The operator of a desktop leader arm holds it by this pistol grip, with one finger on a trigger in front.

Datum: centre of the wrist's roll horn, X along the roll axis, away from the wrist.

1. Horn: 16 mm across, four 1.6 mm holes on a 12 mm circle, at 45°; screws enter 3 mm at most. Centre recess 5 mm wide and 1.2 mm deep.
2. Trigger servo, standing on its tail: x = 4 to 24, y = ±11.5, z = -24.5 to 9.5. Its axis is along Y at x = 14, z = 0. Holes for 2 mm screws at x = 6 and 22, z = -22.5, both sides.
3. The trigger's cheeks swing just outside y = ±14.5 and pass either side of the grip.
4. The grip reaches 65 to 80 mm from the horn. At rest its end stands on the table.
5. It bears a 5 N sideways push from the hand.
6. It is handled daily indoors; 1,500 a year.

The trigger's cheeks leave 29 mm of width. The grip is 28.4 mm wide at the servo and steps in to 20.8 mm beyond it. Its screw heads sit in 1.2 mm counterbores and end at y = ±14.3, inside the cheeks.

A 4 mm plate, which draft thins toward its top, meets the horn. The servo later covers its screws, so their heads sink 1.7 mm into channels that run out at the plate's top. 2 mm of plate stays under them, and 5 mm screws enter the horn by 3 mm. The servo's tail stands 8 mm deep in its seat.

Beyond the servo, a post 11 mm thick swells into a cone 23.6 mm across at its end, 72 mm from the horn. The flare keeps the hand from sliding off and gives the arm a foot to stand on. A solid post would sink and cool slowly, so a core hollows it from the end. That alone isn't enough: flanks that ran on at the servo's width would be about 6 mm thick on each side of the core, over twice the 2.5 mm wall between core and servo, and would sink there. So the flanks step in to y = ±10.4 at x = 27 and run on from there to the end, which leaves 2.2 to 2.6 mm beside the core. A 5 N push at the end, 45 mm out, puts 12 N into each flank; the wall behind the servo carries that 4 mm out to the seat's sides at about 6 MPa, and PC-ABS yields at about 50.

I mould it in PC-ABS, with the halves parting along the post and slides for horn face, servo seat and hollow.

CAD program (CadQuery, mm):

```python
"""Grip. Origin on the face of the roll horn; the post runs along X."""

import math
import cadquery as cq

JAW_X = 14
WALL = 2.5
FINE_DRAFT = 0.6
SLIP, NIP = 0.1, 0.05  # play a side round a servo, and where its screws draw walls or cheeks in
LEAD_IN = 0.4
CLEAR_2 = 2.2
SINK_H = 2
SUNK_D, SUNK_H = 4, 1.2  # counterbore of the screws that hold a servo's tail
SPIGOT_D, SPIGOT_H = 4.8, 0.8  # centres a plate in the recess of a horn
TAIL = 24.5
HALF = 10
FACE = 11.5
CIRCLE = 12
HOLES = [(x, y) for x in (7.5, -22.5) for y in (-8, 8)]
TAIL_HOLES = HOLES[2:]
SEAT_HALF = 14.2
PLATE_T = 4
SHELF_X = PLATE_T + 2 * (HALF + SLIP)  # far wall of the trigger servo's seat
GRIP_L, GRIP_REAR, GRIP_FRONT, GRIP_HALF, GRIP_NECK, GRIP_FLARE = 72, -27.5, -16.5, 10.4, 28, 23.6
TRIGGER_R = 9
FAR = 60


def lean(depth, angle=FINE_DRAFT):
    return depth * math.tan(math.radians(angle))


def outline(*corners):
    """A sketch through corners (u, v) or (u, v, radius), counterclockwise."""
    face = cq.Sketch().polygon([c[:2] for c in corners + corners[:1]])
    for u, v, radius in (c for c in corners if len(c) == 3):
        face = face.vertices(cq.selectors.NearestToPointSelector((u, v, 0))).fillet(radius).reset()
    return face


def about_u(*half):
    """An outline that is symmetric about its first axis."""
    return outline(*[(u, -v, *r) for u, v, *r in half], *reversed(half))


def ring(diameter, start=0):
    """The four screws of a horn."""
    return [(diameter / 2 * math.cos(math.radians(a)), diameter / 2 * math.sin(math.radians(a))) for a in (start + 90 * k for k in range(4))]


def core(x0, x1, y0, y1, top, depth, taper):
    """A block of these sizes at its top, that narrows downwards."""
    plane = cq.Plane(origin=((x0 + x1) / 2, (y0 + y1) / 2, top), xDir=(1, 0, 0), normal=(0, 0, -1))
    return cq.Workplane(plane).rect(x1 - x0, y1 - y0).extrude(depth, taper=taper)


HAND_SCREWS = ring(CIRCLE, 45)

middle, thick, floor = (GRIP_REAR + GRIP_FRONT) / 2, GRIP_FRONT - GRIP_REAR, -TAIL - SLIP
slope = lean(SEAT_HALF)

section = outline(
    (0, GRIP_REAR),
    (SEAT_HALF, GRIP_REAR + slope, 1),
    (SEAT_HALF, GRIP_FRONT - slope, 1),
    (0, GRIP_FRONT),
    (-SEAT_HALF, GRIP_FRONT - slope, 1),
    (-SEAT_HALF, GRIP_REAR + slope, 1),
)
# behind the servo the flanks step in, with draft, to one wall beside the core
flanks = about_u(
    (-1, SEAT_HALF),
    (SHELF_X + WALL, SEAT_HALF, 1.5),
    (SHELF_X + WALL + 0.3, GRIP_HALF, 1),
    (GRIP_L + 1, GRIP_HALF),
)
neck, along = cq.Vector(GRIP_NECK, 0, middle), cq.Vector(1, 0, 0)
grip = (
    cq.Workplane("YZ")
    .placeSketch(section)
    .extrude(GRIP_L)
    .intersect(cq.Workplane("XY").placeSketch(flanks).extrude(FAR, both=True))
    .union(cq.Workplane(obj=cq.Solid.makeCone(thick / 2 - 0.3, GRIP_FLARE / 2, GRIP_L - GRIP_NECK, neck, along)))
)

# the servo's seat, with draft and a lead-in
depth = GRIP_FRONT - floor
draft = lean(depth)
for grow, deep, angle in ((draft, depth, FINE_DRAFT), (draft + LEAD_IN, LEAD_IN + 0.1, 45)):
    grip = grip.cut(core(PLATE_T - 1 - grow, SHELF_X + grow, -FACE - NIP - grow, FACE + NIP + grow, GRIP_FRONT, deep, angle))

# the plate by which the grip is screwed to the roll horn; its inner face has draft
cheek = outline(
    (-SEAT_HALF, floor),
    (SEAT_HALF, floor),
    (SEAT_HALF, -8, 6),
    (TRIGGER_R - 0.5, 2),
    (0.5 - TRIGGER_R, 2),
    (-SEAT_HALF, -8, 6),
)
plate_top = TRIGGER_R + 1
wedge = (
    cq.Workplane("XZ")
    .polyline([(0, floor), (PLATE_T, floor), (PLATE_T - lean(plate_top - floor), plate_top), (0, plate_top)])
    .close()
    .extrude(FAR, both=True)
)
# the pilot that centres the plate in its horn
spigot = cq.Workplane("YZ").circle(SPIGOT_D / 2).extrude(-SPIGOT_H).faces("<X").edges().chamfer(LEAD_IN)
plate = (
    cq.Workplane("YZ")
    .placeSketch(cheek)
    .extrude(PLATE_T)
    .union(cq.Workplane("YZ").circle(TRIGGER_R).extrude(PLATE_T))
    .intersect(wedge)
    .union(spigot)
)
grip = grip.union(plate)

# the post is cored from its end, along X
from_below = cq.Plane(origin=(GRIP_L, 0, middle), xDir=(0, -1, 0), normal=(-1, 0, 0))
bore = cq.Sketch().rect(2 * 8.3, thick - 2 * 1.9).vertices().fillet(1.5).reset()
grip = grip.cut(
    cq.Workplane(from_below).placeSketch(bore).extrude(GRIP_L - SHELF_X - WALL, taper=FINE_DRAFT)
).cut(
    cq.Workplane(obj=cq.Solid.makeCone(thick / 2 - 0.3 - WALL, GRIP_FLARE / 2 - WALL, GRIP_L - GRIP_NECK, neck, along))
)

# room for the screw heads behind the servo: channels that run out at the plate's top, as the seat's core draws
reach = CIRCLE / 2 * math.sin(math.radians(45))
channel_h = TRIGGER_R + reach + SUNK_D / 2
half = SUNK_D / 2 + lean(channel_h)
head_floor = PLATE_T - SINK_H + lean(reach - TRIGGER_R)
for y in (-reach, reach):
    grip = grip.cut(core(head_floor, PLATE_T + 1, y - half, y + half, TRIGGER_R, channel_h, FINE_DRAFT))
grip = grip.cut(cq.Workplane("YZ").pushPoints(HAND_SCREWS).circle(CLEAR_2 / 2).extrude(PLATE_T))

# the counterbored cross holes for the servo's tail, from both flanks
tail_points = [(JAW_X + y, x) for x, y in TAIL_HOLES]
tail_screws = (
    cq.Workplane("XZ", origin=(0, -SEAT_HALF, 0))
    .pushPoints(tail_points)
    .circle(SUNK_D / 2)
    .extrude(-SUNK_H)
    .pushPoints(tail_points)
    .circle(CLEAR_2 / 2)
    .extrude(-(SEAT_HALF - FACE + 0.5))
)
grip = grip.cut(tail_screws).cut(tail_screws.mirror("XZ"))

result = grip
```
